The backlash between a pinion and its rack is set by moving the whole gearbox sideways, up to 1 mm each way, on a plate let into an aluminium carriage 20 mm thick. From the pinion's axis, the carriage has M5 clamping threads at x ±32, y ±51; recesses for other screws begin at x ±49, and the carriage's edge lies at y −72. The gearbox has a 96 mm square flange on top, a 100 mm square motor flange that begins 80 mm above the plate, an 80 mm pilot 4 mm long, and four M6 screws on a 105 mm circle, square to the axes. In a runaway stop the teeth push with 5.3 kN along y and 2.05 kN along x, where the flat 3.5 mm point of an M5 screw backs the plate. Yearly need: 120.

The plate is 92 mm wide, so that after a 1 mm shift it still clears the recesses at 49 mm. An 80 mm pilot bore then leaves only 6 mm of metal at each side. The backing screw presses there with 2,050 / 9.6 = 213 N/mm². S235 bears that and bends a third as much as aluminium; it is zinc plated.

It is 10 mm thick, half the carriage, which gives the gearbox's M6 screws threads 10 mm deep. The length of 116 mm takes the clamping screws at y ±51.

Those screws pass through slots 5.5 mm wide with 2 mm between end centres, for 1 mm each way. Their heads sink 5.5 mm, below the flange, and a 4 mm ball-end key at y 51 passes the flange's edge at 48. Tilted 2° outward, it also passes the motor flange's edge at 50.

Bore, threads and slots are milled in one clamping, so the gearbox's screws stay in line with its pilot. The 7 mm corners suit a milled pocket.

The part in CadQuery (millimetres):

```python
"""Adjusting plate. Carries the travel gearbox, and slides across its pocket to set the backlash."""

import math
import cadquery as cq

CLEARANCE = {3: 3.4, 4: 4.5, 5: 5.5, 6: 6.6, 8: 9}  # ISO 273, medium
COUNTERBORE = {5: 9.5, 6: 11, 8: 15}
LEAD_IN = 0.5
ADJUSTER_W, ADJUSTER_L, ADJUSTER_T, ADJUSTER_R, ADJUSTER_SINK = 92, 116, 10, 7, 5.5
ADJUST = 1  # each way, sets the backlash
ADJUSTER_SCREWS = [(x, y) for x in (-32, 32) for y in (-51, 51)]  # a long ball-end key reaches them past the gearbox
PILOT_D = 80
TRAVEL_FLANGE_PCD = 105
TRAVEL_FLANGE_SCREWS = [(x * TRAVEL_FLANGE_PCD / math.sqrt(8), y * TRAVEL_FLANGE_PCD / math.sqrt(8))
                        for x in (-1, 1) for y in (-1, 1)]

plate = (
    cq.Workplane("XY", origin=(0, 0, -ADJUSTER_T))
    .box(ADJUSTER_W, ADJUSTER_L, ADJUSTER_T, centered=(True, True, False))
    .edges("|Z").fillet(ADJUSTER_R)
    .faces(">Z").workplane(origin=(0, 0, 0))
    .hole(PILOT_D)
    .faces(">Z").edges(cq.selectors.RadiusNthSelector(-1)).chamfer(LEAD_IN)
    .faces(">Z").workplane(origin=(0, 0, 0))
    .pushPoints(TRAVEL_FLANGE_SCREWS).hole(6)
)
for width, depth in ((CLEARANCE[5], ADJUSTER_T), (COUNTERBORE[5], ADJUSTER_SINK)):
    slots = (
        cq.Workplane("XY")
        .pushPoints(ADJUSTER_SCREWS)
        .slot2D(2 * ADJUST + width, width)
        .extrude(-depth)
    )
    plate = plate.cut(slots)

result = plate
```
